- Carries gas from a microscope's specimen chamber to its main vacuum valve; three small lines branch from it.
- Datum: the chamber's rear face, on the duct's level axis. Distances run backward, in mm.
- Chamber end: a flange 12 thick, in which the duct may start at 4.
- Valve end: an upright cylindrical body, 120 outside, with its axis at 212 and an 84.7 opening facing the duct. From 48 above the duct's axis the body widens to a 154 flange.
- Branches, each a 19.05 pipe or stub: roughing line from below at 62, bypass from the right at 90, gauge from the left at 90.
- Conductance in high vacuum at least 250 L/s, as the pump behind the valve draws 300 L/s.
- Atmospheric pressure outside, 7 × 10⁻⁴ Pa inside; every joint must be leak-tight.
- 60 a year.

Stock tube does this job once it is bored out: 304 stainless, 88.9 × 2.1, sawn, bored to 86.9, notched and drilled, then welded to its neighbours. Its own 84.7 bore is too narrow. A mouth of 56.3 cm² takes in 11.6 L/s per cm², or 654 L/s; over a mean length of 160, which is 1.89 bores, Clausing's factor is 0.369, so the conductance would be 241 L/s, 9 short of the need. At 86.9 it is 688 × 0.373 = 257 L/s. The designers of the flange and the valve body are asked to open the flange's mouth and the valve's opening from 84.7 to 86.9 too, so that there is no step in the flow. The 257 depends on it: with both left at 84.7 it would be 1 ÷ (1/257 + 2/654 − 2/688) = 247 L/s, 3 short of the need.

The rear end is notched to a 120 cylinder and sits on the valve body all round, ready for welding. That leaves the tube 148 long at top and bottom and 168 at the flanks. The valve's flange passes less than 4 above the duct and juts out 17 over the seam, too tight for a torch, so this seam is welded from inside, through the duct's front end.

The three branch holes are 19.05, the size of the pipes, so each pipe locates itself before it is welded. Gauge and bypass face each other at 90; the roughing hole is underneath at 62.

Air pressure hardly loads the wall of 1.0 that is left: 0.101 × 44.5 ÷ 1.0 = 4.5 MPa. It would buckle only at about 0.6 MPa outside, six times the air's pressure.

The model, in FreeCAD:

```python
"""Pump duct."""

import FreeCAD as App
import Part
from FreeCAD import Vector

UP = Vector(0, 1, 0)
DOWN = Vector(0, -1, 0)
RIGHT = Vector(-1, 0, 0)
LEFT = Vector(1, 0, 0)

BEAM_Y = 280  # the optical axis
PUMP_Y = 600
ROUGHING_Y = 450
SMALL_PIPE = 19.05
LOAD_TOP = 753
CHAMBER_Y = (-90, 108)
DUCT_Z = 885
DUCT_D = 88.9
DUCT_BORE = 86.9  # stock tube of 84.7, bored out for the conductance
VALVE_TOP = 945
VALVE_D = 120
DUCT_START = BEAM_Y + CHAMBER_Y[1]
DUCT_LENGTH = PUMP_Y - DUCT_START
GAUGE = 90  # along the duct
BYPASS_Y = 478


def boss(d, span, point=Vector(0, 0, 0), way=Vector(0, 0, 1)):
    """A cylinder from a point, over span along its way."""
    return Part.makeCylinder(d / 2, span[1] - span[0], point + way * span[0], way)


duct = boss(DUCT_D, (4, DUCT_LENGTH))
bores = [
    boss(DUCT_BORE, (4, DUCT_LENGTH)),
    boss(VALVE_D, (LOAD_TOP - DUCT_Z, VALVE_TOP - DUCT_Z), Vector(0, 0, DUCT_LENGTH), UP),
]
branches = [(ROUGHING_Y - DUCT_START, DOWN), (BYPASS_Y - DUCT_START, RIGHT), (GAUGE, LEFT)]
for z, way in branches:
    bores.append(boss(SMALL_PIPE, (20, DUCT_D), Vector(0, 0, z), way))

for tool in bores:
    duct = duct.cut(tool)

result = duct.removeSplitter()
Part.show(result)
```
